Inside a robot's wrist, a mitre gear drives the wave generator of a small strain wave set. Please design the shaft between them.

The origin is the point where the gears' axes cross, and distances run along the shaft. The gear, bore 8 mm, lies from 10.2 to 23.5, with an M4 set screw at 19. A 0.5 mm shim follows, then two 688 bearings of bore 8, from 24 to 29 and from 30 to 35; their inner rings are 10.6 outside, and are bonded to the shaft with retaining compound. The wave generator's hub has a 6 mm bore, runs from 36 to 46, and carries two M3 set screws at 38, a quarter turn apart. It pushes along the shaft in either direction under load, so set screws alone won't hold it. The other gear's shaft ends 10 mm from the origin, at right angles.

Torque peaks at 0.36 N m, at up to 5,000 rpm. 300 a year.

The wave generator needs a firm stop both ways, and the 1 mm between bearing and hub is the place for it. I leave a collar there, 1 mm thick and 10.5 mm across: it bears on the bearing's inner ring without touching anything outside that, and the hub seats on its other face. That stops the shaft toward the gears; the other way the bonded rings hold it, backed by the gear and its shim.

From the free end, an M3 screw and a large washer pull the hub against the collar. The shaft ends at 45.8 mm, 0.2 mm inside the hub, so the washer presses on the hub and not on the shaft.

Either side of the collar the seats are 7.98 and 5.98 mm. Each has a flat 0.5 mm deep for one set screw, so that its burr can't jam the gear or the hub when they come off. The hub's second screw bears on the round. At the 6 mm end the torque gives about 10 MPa.

I turn it from 42CrMo4, harden it to 45 HRC so that the set screws mark it little, and grind both seats.

CAD program (OpenSCAD, mm):

```openscad
// J6 input shaft. z = 0 is 46 mm from the brief's origin, at the far end of the wave generator's hub; z runs away from the gears.

$fn = 96;
eps = 0.01;

PITCH = 0.5;  // ISO metric coarse, M3

J6_GEAR_WIDTH = 6;
J6_GEAR_HUB_L = 10;
J6_GEAR_SHAFT = 6;
INPUT_BEARING = 8;  // bore
BEVEL_SCREW = 19;
SHAFT_FLAT = 0.5;
SLIDE = 0.02;
WRIST_BOTTOM = -43;
J6_GEAR_Z = WRIST_BOTTOM - J6_GEAR_WIDTH / 2;  // the circular spline's seat; the parts of J6 are measured downward from it
INPUT_COLLAR = [10.5, 1];  // diameter, thickness
CROSS_SHAFT_X = -10;

top = J6_GEAR_Z - CROSS_SHAFT_X;
end = -0.2;
shoulder = -J6_GEAR_HUB_L;
lead = 0.5;  // chamfer at both ends

module input_shaft_outline() {
    collar = INPUT_COLLAR[0];
    thickness = INPUT_COLLAR[1];
    r = (INPUT_BEARING - SLIDE) / 2;
    stub = (J6_GEAR_SHAFT - SLIDE) / 2;
    polygon([
        [0, top],
        [r - lead, top],
        [r, top + lead],
        [r, shoulder - thickness],
        [collar / 2, shoulder - thickness],
        [collar / 2, shoulder],
        [stub, shoulder],
        [stub, end - lead],
        [stub - lead, end],
        [0, end]
    ]);
}

// A milled flat on the +X side of a seat of diameter d, centred at that height.
module shaft_flat(d, at) {
    translate([d / 2 - SHAFT_FLAT, -9, at - 3.25])
        cube([d / 2 + SHAFT_FLAT, 18, 6.5]);
}

// A tapped hole down from z = 0, with its pilot drilled 2.5 pitches deeper.
module tapped(m, depth) {
    drilled = depth + 2.5 * PITCH;
    translate([0, 0, -depth])
        cylinder(d = m, h = depth + eps);
    translate([0, 0, -drilled])
        cylinder(d = m - PITCH, h = drilled);
}

difference() {
    rotate_extrude() input_shaft_outline();
    shaft_flat(INPUT_BEARING, J6_GEAR_Z + BEVEL_SCREW);
    shaft_flat(J6_GEAR_SHAFT, 3.5 - J6_GEAR_HUB_L);
    translate([0, 0, end]) tapped(3, 6);
}
```
